- Outer hull wall of a tracked robot; carries two drive corners and a service door. 6 a year.
- Datum: inner face z=0; x from mid-length, y from axle height.
- Hull wall 395x114 outside (roof 1.5, floor 2.5) slips over it, edge at z=5 on 3 mm foam squeezed to 2. Posts bear at z=0; M5 screws at (±190,50), (±189,−49).
- Drive housings, 112.8 wide, seat at z=15 over those screws and slide ±1.5 in x. M5 bolts: (±164.5,±50), (±145.5,±30). Gearmotors Ø32 pass at (±176.5,±25). Jack screws push on x=±135.5. Drums of radius 62.8 pass at x=±262.5.
- A drawer 240 wide passes the door; its outer ears, 264 over both, stop at z=58.5. M4 bolts there: (±127.5,21.8).
- Door panel 356x114 at z=64; M4 at x=±44, ±125.5, y=±53.
- Belt strips above and below: M3 at the same x, z=43.
- Resistor: M3 at (145.5,±15), z=4.
- Belt teeth run at y=±60.4.
- Each axle: 250 N belt pull, 352 N weight. Rain.

One piece has to hold both drives in line, seal the hull and leave a door, so it is milled from 6061-T6 plate from two sides. The belt strips' eight M3 holes are drilled from the top and bottom edges, in two more set-ups.

The inner side has a 7 mm high spigot with 0.5 mm play for a folded and welded wall. Behind the housings the plate is pocketed to a 4.5 mm web, with full-depth bosses left at the bolts. Counterbores 6 mm deep sink the M5 heads under the housings. Ledges 113 mm apart guide the housings as they slide, and 36 mm ports let the 32 mm gearmotors move with them. A groove 1.55 mm deep round each port takes a 2 mm O-ring.

The door is a collar of 271 x 114 mm with 3 mm walls. Its end faces take the jack screws. Its inside corners have a 6.5 mm radius, so a 12 mm cutter reaches down the deep wall. Eight lands stand 1.3 mm above the rim, so the panel's screws squeeze the foam by a fixed amount.

The model, in build123d:

```python
"""Side frame."""

import math
from build123d import *

WHEELBASE = 525
HALF_BASE = WHEELBASE / 2
BELT_AT, BELT_W = 14.5, 178
COARSE = {3: 0.5, 4: 0.7, 5: 0.8, 6: 1}
CLEARANCE = {3: 3.4, 4: 4.5, 5: 5.5, 6: 6.6}
THREAD_L = {"M3": 8, "M4": 9.5, "M5": 9.5, "panel": 14, "post": 12, "payload": 5.5, "roller": 12, "rail": 6.5}  # blind threads
LEAD_IN = 0.5
FOAM_SET = 1.3
SPINE_W = 26
RIB_AT = 20
BAY_L, BAY_H, SHELL_T, FLOOR_T, SHELL_R = 395, 114, 1.5, 2.5, 4.5
SPIGOT_H, SPINE_SPIGOT_H, SPIGOT_W, SPIGOT_PLAY, SPIGOT_LEAD = 7, 10, 2, 0.5, 0.8  # play and lead-in for a folded and welded wall
POST_L = 102
POST_BOSS = 11
POST_COUNTERBORE = (9, 6)
POST_END = 6
POST_SIDE = 5.5
POST_AT = SPINE_W / 2 + SPINE_SPIGOT_H
BAY_CORNERS = [(sx, sy, sheet) for sy, sheet in ((1, SHELL_T), (-1, FLOOR_T)) for sx in (-1, 1)]
POSTS = [(sx * (BAY_L / 2 - sheet - POST_END), sy * (BAY_H / 2 - sheet - POST_SIDE)) for sx, sy, sheet in BAY_CORNERS]
FRAME_AT = POST_AT + POST_L
FRAME_PLATE, FRAME_WEB, FRAME_L, FRAME_H, MOTOR_GAP = 8, 4.5, 413, 117, 72
HOUSING_AT = FRAME_AT + SPIGOT_H + FRAME_PLATE
DRUM_WAY_R = 63.5
COLLAR_L, COLLAR_WALL, COLLAR_R, LEDGE_H = 271, 3, 6, 3
MOTOR_WAY, SEAL_RING, SEAL_GROOVE = 36, (39, 2), (2.7, 1.55)
PANEL_AT = 189
PANEL_T = 1.5
PANEL_LAND, PANEL_BOSS = 7, 11  # the panel is screwed down on lands that stand through its gasket
BOSS_X = (10 - COLLAR_L / 2, -44, 44, COLLAR_L / 2 - 10)
PANEL_SCREWS = [(x, sy * (BAY_H / 2 - 4)) for x in BOSS_X for sy in (-1, 1)]
CAPTIVE_NECK = (2.8, 8)
RAIL_W = 49
RAIL_MIDDLE = BELT_AT + BELT_W - RAIL_W / 2
MOTOR_U, MOTOR_V = 86, 25  # from a drive's axle to its gearmotor ports, at +v and -v
HOUSING_R = 56.4
BOLTS = [(98, -50), (98, 50), (117, -30), (117, 30)]
BATTERY = (86, 50, 142)
BATTERY_PLAY = 0.4
TRAY_W = 165
TRAY_T = 1.5
TRAY_GAP = 3
TRAY_LIP = 17
TRAY_EAR = 11
CRADLE_WALL = 2
CRADLE_BOTTOM = PANEL_SCREWS[0][1] + PANEL_BOSS / 2
CRADLE_TOP = CRADLE_BOTTOM + 2 * CRADLE_WALL + BATTERY[1] + 2 * BATTERY_PLAY
TRAY_V = CRADLE_TOP + TRAY_GAP
TRAY_LANDS = [(way * (COLLAR_L / 2 - 8), TRAY_V + TRAY_LIP - TRAY_EAR / 2) for way in (-1, 1)]
TRAY_LAND_AT = RIB_AT + TRAY_W - TRAY_T
RESISTOR, RESISTOR_X, RESISTOR_SEAT = (22, 25, 12), HALF_BASE - BOLTS[-1][0], 4  # on a pad inside the right side frame, which takes its heat
EAR = 8
UPRIGHT = (Align.CENTER, Align.CENTER, Align.MIN)


def polar(radius, degrees):
    return radius * math.cos(math.radians(degrees)), radius * math.sin(math.radians(degrees))


def bolt_circle(diameter, count, first=0, centre=(0, 0)):
    return [tuple(c + p for c, p in zip(centre, polar(diameter / 2, first + 360 * k / count))) for k in range(count)]


def on(z, points, up=True):
    """Places on the face at height z, which looks up or down."""
    return Locations(*[Location((x, y, z), (0 if up else 180, 0, 0)) for x, y in points])


def chamfered(profile):
    """A lathe profile (r, z) in which each corner with a third figure is chamfered by it."""
    points = []
    for k, (r, z, *size) in enumerate(profile):
        if not size:
            points.append((r, z))
            continue
        for other in (profile[k - 1], profile[(k + 1) % len(profile)]):
            share = size[0] / math.dist((r, z), other[:2])
            points.append((r + (other[0] - r) * share, z + (other[1] - z) * share))
    return points


def half_section(profile):
    return Face(Wire.make_polygon([(r, 0, z) for r, z in chamfered(profile)]))


def cut_round(profile):
    add(Solid.revolve(half_section(profile), 360, Axis.Z), mode=Mode.SUBTRACT)


def plain_hole(diameter, depth, edge=0):
    mouth = [(diameter / 2 + edge, 0), (diameter / 2, -edge)] if edge else [(diameter / 2, 0)]
    cut_round([(0, 0), *mouth, (diameter / 2, -depth), (0, -depth)])


def tapped_hole(thread, depth):
    """A blind thread, with the tap drill two pitches deeper."""
    core, floor = (thread - COARSE[thread]) / 2, -depth - 2 * COARSE[thread]
    cut_round([(0, 0), (thread / 2, 0), (thread / 2, -depth), (core, -depth), (core, floor), (0, floor)])


def raise_by(sketch, z, height, mode=Mode.ADD):
    extrude(Pos(0, 0, z) * sketch, amount=height, dir=(0, 0, 1), mode=mode)


def cut_by(sketch, z, height):
    raise_by(sketch, z, height, Mode.SUBTRACT)


def wrap(circles):
    """The outline of a band round circles (x, y, r), listed counter-clockwise."""
    turns = [math.degrees(math.atan2(b[1] - a[1], b[0] - a[0]) - math.acos((a[2] - b[2]) / math.dist(a[:2], b[:2]))) for a, b in zip(circles, circles[1:] + circles[:1])]
    touch = lambda circle, angle: Vector(circle[:2]) + Vector(polar(circle[2], angle))
    edges = []
    for k, circle in enumerate(circles):
        start, sweep = turns[k - 1], (turns[k] - turns[k - 1]) % 360
        edges.append(Edge.make_three_point_arc(*(touch(circle, start + sweep * share) for share in (0, 0.5, 1))))
        edges.append(Edge.make_line(touch(circle, turns[k]), touch(circles[(k + 1) % len(circles)], turns[k])))
    return Face(Wire(edges))


def plate(length, width, radius, centre=(0, 0)):
    with BuildSketch() as sketch:
        with Locations(centre):
            RectangleRounded(length, width, radius)
    return sketch.sketch


def pocket(outline, bosses, cutter_r):
    """An outline less round bosses (x, y, r), with the corners that a cutter of that radius leaves."""
    with BuildSketch() as sketch:
        add(outline)
        for x, y, radius in bosses:
            with Locations((x, y)):
                Circle(radius, mode=Mode.SUBTRACT)
    faces = [Face(face.outer_wire().offset_2d(-cutter_r).offset_2d(cutter_r), face.inner_wires()) for face in sketch.faces()]
    return Sketch(faces)


def spigot_outline(play=SPIGOT_PLAY):
    """The ledge that a bay's floor and roof slip over."""
    return plate(BAY_L - 2 * (FLOOR_T + play), BAY_H - FLOOR_T - SHELL_T - 2 * play, SHELL_R - play, (0, (FLOOR_T - SHELL_T) / 2))


OPENING_L, OPENING_H = (size - 2 * (FLOOR_T + SPIGOT_PLAY + SPIGOT_W) for size in (BAY_L, BAY_H))
POST_BOSSES = [(x, y, POST_BOSS / 2) for x, y in POSTS]


def at_both_ends(points):
    """A corner's places (u, v) on the side frame."""
    return [(way * (HALF_BASE - u), v) for way in (-1, 1) for u, v in points]


def door_outline(lands=()):
    return pocket(plate(COLLAR_L - 2 * COLLAR_WALL, BAY_H - 2 * COLLAR_WALL, 1), [(x, y, PANEL_BOSS / 2) for x, y in [*PANEL_SCREWS, *lands]], 6.5)


FRAME_FACE, FRAME_LAND, FRAME_TOP = HOUSING_AT - FRAME_AT, TRAY_LAND_AT - FRAME_AT, PANEL_AT - FRAME_AT
BOLT_BOSS_R, RESISTOR_SCREWS = 4.5, bolt_circle(RESISTOR[0] + EAR, 2, 90, (RESISTOR_X, 0))
MOTOR_PORTS = at_both_ends([(MOTOR_U, -MOTOR_V), (MOTOR_U, MOTOR_V)])


def frame_outline():
    with BuildSketch() as sketch:
        RectangleRounded(FRAME_L, FRAME_H, 3)
        with Locations(*at_both_ends([(0, 0)])):
            Circle(DRUM_WAY_R, mode=Mode.SUBTRACT)
    return sketch.sketch


def collar_outline():
    return plate(COLLAR_L, BAY_H, COLLAR_R)


def housing_bed(way):
    """Where a gear housing slides between the ledges."""
    return plate(FRAME_L - COLLAR_L, 2 * HOUSING_R + 0.2, 6.5, (way * FRAME_L / 2, 0))


def frame_recess():
    return pocket(plate(OPENING_L, OPENING_H, 1), POST_BOSSES + [(x, y, BOLT_BOSS_R) for x, y in at_both_ends(BOLTS)], 3.2)


def resistor_pad():
    """It takes in the bosses of two housing bolts."""
    x, y, boss = RESISTOR[1] / 2 - 3, RESISTOR[0] / 2 - 2, BOLTS[-1][1]
    circles = [(0, -boss, BOLT_BOSS_R + 0.5), (x, -y, 3), (x, y, 3), (0, boss, BOLT_BOSS_R + 0.5), (-x, y, 3), (-x, -y, 3)]
    return wrap([(RESISTOR_X + x, y, radius) for x, y, radius in circles])


def motor_gap(way):
    """The spigot stops short of the motors' ports."""
    return plate(16, MOTOR_GAP, 3.2, (way * (OPENING_L + SPIGOT_W) / 2, 0))


RAIL_HOLES = [(x, way * BAY_H / 2, RAIL_MIDDLE - FRAME_AT) for x in BOSS_X for way in (-1, 1)]
CAPTIVE_ROOM = CAPTIVE_NECK[1] - PANEL_T  # a panel screw's thread lies free here

face, top = FRAME_FACE, FRAME_TOP
with BuildPart() as frame:
    raise_by(spigot_outline(), 0, SPIGOT_H)
    chamfer(frame.edges().group_by(Axis.Z)[0], SPIGOT_LEAD)
    raise_by(frame_outline(), SPIGOT_H, FRAME_PLATE + LEDGE_H)
    for way in (-1, 1):
        cut_by(housing_bed(way), face, LEDGE_H)
        cut_by(motor_gap(way), 0, SPIGOT_H)
    raise_by(collar_outline(), face, top - FOAM_SET - face)
    with on(top - FOAM_SET, PANEL_SCREWS):
        Cylinder(PANEL_LAND / 2, FOAM_SET, align=UPRIGHT)
    cut_by(door_outline(), FRAME_LAND, top)
    cut_by(door_outline(TRAY_LANDS), face - FRAME_WEB - 0.5, top)
    cut_by(frame_recess(), 0, RESISTOR_SEAT)
    cut_by(frame_recess() - resistor_pad(), 0, face - FRAME_WEB)
    with on(FRAME_LAND, TRAY_LANDS):
        tapped_hole(4, THREAD_L["M4"])
    with on(RESISTOR_SEAT, RESISTOR_SCREWS, up=False):
        tapped_hole(3, THREAD_L["M3"])
    with on(face, MOTOR_PORTS):
        plain_hole(MOTOR_WAY, face, LEAD_IN)
        middle, (width, depth) = sum(SEAL_RING) / 2, SEAL_GROOVE
        cut_round([(middle - width / 2, 0), (middle - width / 2, -depth), (middle + width / 2, -depth), (middle + width / 2, 0)])
    with on(face, POSTS):
        plain_hole(CLEARANCE[5], face)
        plain_hole(*POST_COUNTERBORE)
    with on(face, at_both_ends(BOLTS)):
        tapped_hole(5, THREAD_L["M5"])
    with on(top, PANEL_SCREWS):
        tapped_hole(4, THREAD_L["panel"])
        plain_hole(CLEARANCE[4], CAPTIVE_ROOM)
    with Locations(*[Location(hole, (math.copysign(90, -hole[1]), 0, 0)) for hole in RAIL_HOLES]):
        tapped_hole(3, THREAD_L["rail"])

result = frame.part
```
